- Job: carry the emergency stop button at the rear of a field robot, where a person walking behind can hit it.
- Yearly need: 50.
- Datum: the button's axis, on the frame's rear face; y up.
- Frame: a 40 mm slotted rail from y = 27 to 67, its edges rounded to 3 mm, with its slot for M5 nuts at y = 47. Below it the space behind is open.
- Button: 22 mm threaded neck, and a nut behind that is 26.4 mm across flats. A yellow disc, 60 mm across and 1 mm thick, lies under its collar and must be fully backed.
- Load: a slap of 200 N on the button.
- Outdoors, in sun and rain.

A slap must not break the plate or push the button away from the hand. The plate hangs from the rail, so it bends about the lower end of the rail's flat face, which starts above the rounded edge, 30 mm above the button. 200 N there gives 6 N m. Over a section 76 mm wide and 6 mm thick that is 13 MPa, which printed PA12 bears with a good margin. The two M5 screws, 17 mm above that line, share 353 N.

The lower end is a half circle of 76 mm, 8 mm larger all round than the yellow disc. Straight sides lead up to the rail's top, where the corners are rounded to 7 mm. The screw holes stand 50 mm apart at the slot's height.

The neck's hole is 22.3 mm. Behind it a 46 mm recess, 2 mm deep, leaves 4 mm under the nut. It ends 4 mm below the rail, so the bending section keeps its full thickness.

The model, in CadQuery:

```python
"""Stop plate. The origin is the button's middle, on the plate's back."""

import cadquery as cq

CLEAR = {3: 3.4, 4: 4.5, 5: 5.5, 6: 6.6, 8: 9, 12: 13.5}
MODULE = 40
CAGE_TOP = 675
PANEL = 6
STOP_Z = 608
STOP_PLATE = 76
STOP_HOLE = 22.3
STOP_SCREW_STEP = 50

STOP_SEAT = 4  # the plate is this thin under the button's nut

top = CAGE_TOP - STOP_Z
r = STOP_PLATE / 2

panel = (
    cq.Workplane("XY")
    .moveTo(-r, 0)
    .threePointArc((0, -r), (r, 0))
    .lineTo(r, top)
    .lineTo(-r, top)
    .close()
    .extrude(PANEL)
    .edges("|Z and >Y")
    .fillet(7)
    .faces(">Z")
    .edges()
    .chamfer(1)
)
panel = (
    panel.faces("<Z")
    .workplane(origin=(0, 0, 0))
    .cboreHole(STOP_HOLE, 46, PANEL - STOP_SEAT)
)
panel = (
    panel.faces(">Z")
    .workplane(origin=(0, 0, 0))
    .pushPoints([(s * STOP_SCREW_STEP / 2, top - MODULE / 2) for s in (-1, 1)])
    .hole(CLEAR[5])
)

result = panel
```
